Two of these rods carry a drone's camera out from its legs, clear of the load below the body. Lengths run from the rod's inner end.

- Inner end: a plastic holder on the leg has a blind bore, 8.2 mm wide and 28 mm deep.
- Outer end: the camera's saddle rests on top of the rod with an open groove of 4 mm radius, 3 mm deep. Two M3 screws cross it at 234 and 248 mm, with their nuts against the rod's underside, and the groove ends at 265 mm.
- In a hard landing, the camera and saddle put 30 N across each rod at the outer screws.
- The camera's lead is tied along the outside.
- Salt spray and sun.
- Yearly need: 80.

The holder grips the first 28 mm, so the free lever to the middle of the outer screws is 241 − 28 = 213 mm. A hard landing bends the rod there with 30 × 213 = 6,400 N·mm.

An 8 mm tube with a 1.5 mm wall has a section modulus of 42.6 mm³. That gives 150 MPa, under the 240 MPa least yield of 6061-T6. The tube is sawn from stock to 264 mm and anodised.

Two 3.2 mm holes go through both walls for the saddle's screws. They sit near the outer end, where there is little bending. The inner end stays plain: the 0.2 mm of play in the holder is room for epoxy, and a hole there would weaken the most loaded section.

The part in build123d (millimetres):

```python
"""Stay."""

from functools import cache
from build123d import *

STAY_D = 8
STAY_WALL = 1.5
STAY_ENDS = (22, 286)
STAY_SCREWS = (STAY_ENDS[1] - 30, STAY_ENDS[1] - 16)
UP = (Align.CENTER, Align.CENTER, Align.MIN)
X = Vector(1, 0, 0)


def facing(at, way):
    """A place whose z axis points along way."""
    return Plane(origin=at, z_dir=way).location


def plain(at, along, d, depth, **more):
    return {"at": tuple(at), "along": tuple(along), "d": d, "depth": depth, **more}


def drill(holes):
    """Cuts plain, reamed, tapped and countersunk holes into the piece that is being built."""
    for hole in holes:
        d = hole.get("ream", hole["d"])
        with Locations(facing(hole["at"], hole["along"])):
            Cylinder(d / 2, hole["depth"] - 0.3 * hole["d"], align=UP, mode=Mode.SUBTRACT)
            if "tap" in hole:
                Cylinder(hole["tap"] / 2, hole["tap_depth"], align=UP, mode=Mode.SUBTRACT)
            if "countersink" in hole:
                Cone(hole["countersink"] / 2, 0, hole["countersink"] / 2, align=UP, mode=Mode.SUBTRACT)


def tube(d, wall, length):
    with BuildPart() as piece:
        Cylinder(d / 2, length, align=UP)
        Cylinder(d / 2 - wall, length, align=UP, mode=Mode.SUBTRACT)
    return piece.part


STAY_L = STAY_ENDS[1] - STAY_ENDS[0]
STAY_HOLES = [plain((STAY_D / 2, 0, x - STAY_ENDS[0]), -X, 3.2, STAY_D + 2.5) for x in STAY_SCREWS]


@cache
def make_stay():
    with BuildPart() as stay:
        add(tube(STAY_D, STAY_WALL, STAY_L))
        drill(STAY_HOLES)
    return stay.part


result = make_stay()
```
